- Ground plane behind a 5.8 GHz helical antenna on a drone (wavelength 52 mm). It should be at least one wavelength across.
- Datum: centre of the disc.
- Seat: a round recess, 62.5 mm in diameter, in the holder behind it. The recess's floor has a 47 mm round opening in its middle, where the jack passes. A cone in front clamps it there.
- Four 2.2 mm screws pass through at a radius of 27.5 mm, at 45°, 135°, 225° and 315°.
- Coaxial jack: its 4.1 mm insulator passes through at (5.94, 4.98). Its 12.7 mm square brass flange lies against the back and needs full electrical contact that lasts.
- No load beyond clamping and the pull of a thin cable.
- Outdoors, with dew. 300 a year.

Lasting contact with the jack means soldering it on, and that settles the metal: brass takes solder readily, aluminium doesn't. The disc is laser-cut from 0.61 mm C260 sheet. It is clamped near its rim only, and carries the jack over the holder's 47 mm opening, so it needs some stiffness of its own. A newton of straight pull in the middle bends it by about 0.012 mm, even if its edge merely rests on the holder, and that is stiff enough for a thin cable. A flat laser blank needs no tool at 300 a year.

The diameter is 62 mm. That is 1.2 wavelengths and leaves 0.25 mm all round in the recess. The feed hole is 4.2 mm, 0.1 mm over the insulator, so the jack locates itself before soldering. Four 2.6 mm holes clear the screws and leave 2.2 mm of metal to the rim.

Tumbling takes off the laser's burr, so the disc lies flat against the flange. A 5 µm tin coat then keeps the brass from tarnishing in dew and helps the solder to wet.

CAD program (CadQuery, mm):

```python
"""Reflector."""

import math
import cadquery as cq

M2_CLEAR = 2.4
SMA_BEAD_D = 4.1
HELIX_R = 7.75
FEED_ANGLE = 40
REFLECTOR_D, REFLECTOR_T = 62, 0.61
HELIX_SCREWS = [(27.5 * math.cos(a), 27.5 * math.sin(a)) for a in map(math.radians, (45, 135, 225, 315))]
FEED_AT = (HELIX_R * math.cos(math.radians(FEED_ANGLE)), HELIX_R * math.sin(math.radians(FEED_ANGLE)))

reflector = (
    cq.Workplane("XY")
    .circle(REFLECTOR_D / 2)
    .pushPoints([FEED_AT])
    .circle((SMA_BEAD_D + 0.1) / 2)
    .pushPoints(HELIX_SCREWS)
    .circle((M2_CLEAR + 0.2) / 2)
    .extrude(REFLECTOR_T)
)

result = reflector
```
